A therapist turns this part by a quarter to open or shut one finger's air, and must see from its shape which it is. It works in a small barrel whose top is 11.5 mm above the air line's axis and whose foot is 5.0 mm below. A silicone liner with a free bore of 4.2 mm and side holes of 2.4 mm seals it at 1.4 bar. Free, the liner reaches from 3.8 mm below to 2.8 mm above; squeezed by the plug, it grows to about 4 mm above. The floor's hole is 4.7 mm. From 4.0 mm up, two opposite quarters of 4.6 mm radius are open, with walls 1.2 mm off the centre lines, as stops. In the barrel's top 1.2 mm, two springy posts have grooves of 0.85 mm radius, centred 3.2 mm off the axis on one diagonal. A DIN 6799 clip, size 3.2, retains it below. Turning may take 0.1 N m. Yearly number: 100,000.

Knob and plug are one acetal moulding, so the blade cannot slip against the passage it shows. The blade lies along the 1.4 mm passage, with one end pointed: in line means open. It rises 12 mm above the disc's underside and is about 16 mm long at its foot. Its flat sides, on which the fingers press, are about 11 mm long, so 0.1 N m needs some 9 N at each end of the grip. Four ribs a side help the fingers.

The plug is 4.6 mm at the air axis and squeezes the 4.2 mm liner. It tapers by 0.6°, so it draws lengthwise out of an unsplit bore in the mould and no seam touches the silicone. Turned shut, about 1.6 mm of seal remains between its passage and each liner hole.

Two lugs, 2.4 mm wide and 8.8 mm across, meet the stops after 90°. A square cam under the disc has corners of 0.8 mm radius, which drop into the posts' grooves at both ends. A groove of 3.2 mm takes the clip, 0.2 mm clear of the barrel's foot.

The part in build123d (millimetres):

```python
"""Valve knob. Knob and plug in one; the blade lies along the passage."""

import math
from build123d import *

BLADE_DRAFT = 0.6
PORT_R = 0.7
BARREL_R = 5.8
BARREL_TOP = 11.5
BARREL_FOOT = 5
PLUG_R = 2.3
PLUG_HEAD = 1.2
KNOB_PLAY = 0.2
PLUG_TAPER, PLUG_HEAD_R, PLUG_LEAD = 0.6, 2.1, 0.4  # the plug and its smaller head draw out of an unsplit bore, so that no seam crosses the seal
CLIP_BORE_R = 1.6
CLIP_T = 0.6
CLIP_GROOVE = 0.8
LUG_Z = 4.2
LUG_R = 4.4
LUG_W = 2.4
LUG_H = 1.8
CAM_R = 4
CAM_H = 1.2
CAM_CORNER_R = 0.8
KNOB_R, KNOB_T, BLADE_FOOT, BLADE_H, BLADE_T, BLADE_TOP_T, POINTER, BLADE_RIBS, BLADE_RIB_PITCH, BLADE_RIB_R = 7.5, 2, 1, 12, 4, 2.2, 2.2, 4, 2.8, 0.7
UP = (Align.CENTER, Align.CENTER, Align.MIN)
CLIP_Z = -BARREL_FOOT - KNOB_PLAY - CLIP_T


def plug_radius(z):
    return PLUG_R + z * math.tan(math.radians(PLUG_TAPER))


disc, groove = BARREL_TOP + KNOB_PLAY, CLIP_Z + CLIP_GROOVE
seal = lambda z: (plug_radius(z), z)
blade = lambda t, back, point: [(-back, t / 2), (-point, 0.5), (-point, -0.5), (-back, -t / 2), (back, -t / 2), (back + 1, -t / 4), (back + 1, t / 4), (back, t / 2)]
with BuildPart() as knob:
    with BuildSketch(Plane.XZ):
        Polygon((0, CLIP_Z - PLUG_HEAD), (PLUG_HEAD_R - PLUG_LEAD, CLIP_Z - PLUG_HEAD), (PLUG_HEAD_R, CLIP_Z - PLUG_HEAD / 2), (PLUG_HEAD_R, CLIP_Z),
                (CLIP_BORE_R, CLIP_Z), (CLIP_BORE_R, groove), (PLUG_HEAD_R, groove), seal(groove + PLUG_LEAD), seal(disc),
                (BARREL_R, disc), (KNOB_R, disc + 0.3), (KNOB_R, disc + KNOB_T - 0.3), (KNOB_R - 0.5, disc + KNOB_T), (0, disc + KNOB_T + 0.4), align=None)
    revolve(axis=Axis.Z)
    for z, shape in ((BLADE_FOOT, blade(BLADE_T, KNOB_R - 1.8, KNOB_R + POINTER)), (BLADE_H, blade(BLADE_TOP_T, KNOB_R - 2.2, KNOB_R))):
        with BuildSketch(Plane.XY.offset(disc + z)):
            Polygon(*shape, align=None)
    loft()
    lean = math.degrees(math.atan2((BLADE_T - BLADE_TOP_T) / 2, BLADE_H - BLADE_FOOT))
    for way in (1, -1):
        with Locations(Pos(0, way * (BLADE_T / 2 - 0.3), disc + 1.2) * Rot(way * lean, 0, 0)):
            with GridLocations(BLADE_RIB_PITCH, 0, BLADE_RIBS, 1):
                Cone(BLADE_RIB_R, BLADE_RIB_R - (BLADE_H - 2) * math.tan(math.radians(BLADE_DRAFT)), BLADE_H - 2, align=UP)
    with BuildSketch(Plane.XY.offset(LUG_Z)):  # two lugs, which are the stops
        Circle(LUG_R)
        Rectangle(2 * KNOB_R, LUG_W, mode=Mode.INTERSECT)
    extrude(amount=LUG_H)
    with BuildSketch(Plane.XY.offset(disc)):  # the detents' cam
        across = math.sqrt(2) * (CAM_R - CAM_CORNER_R) + 2 * CAM_CORNER_R
        RectangleRounded(across, across, CAM_CORNER_R)
    extrude(amount=-CAM_H)
    Cylinder(PORT_R, 4 * PLUG_R, rotation=(0, 90, 0), mode=Mode.SUBTRACT)

result = knob.part
```
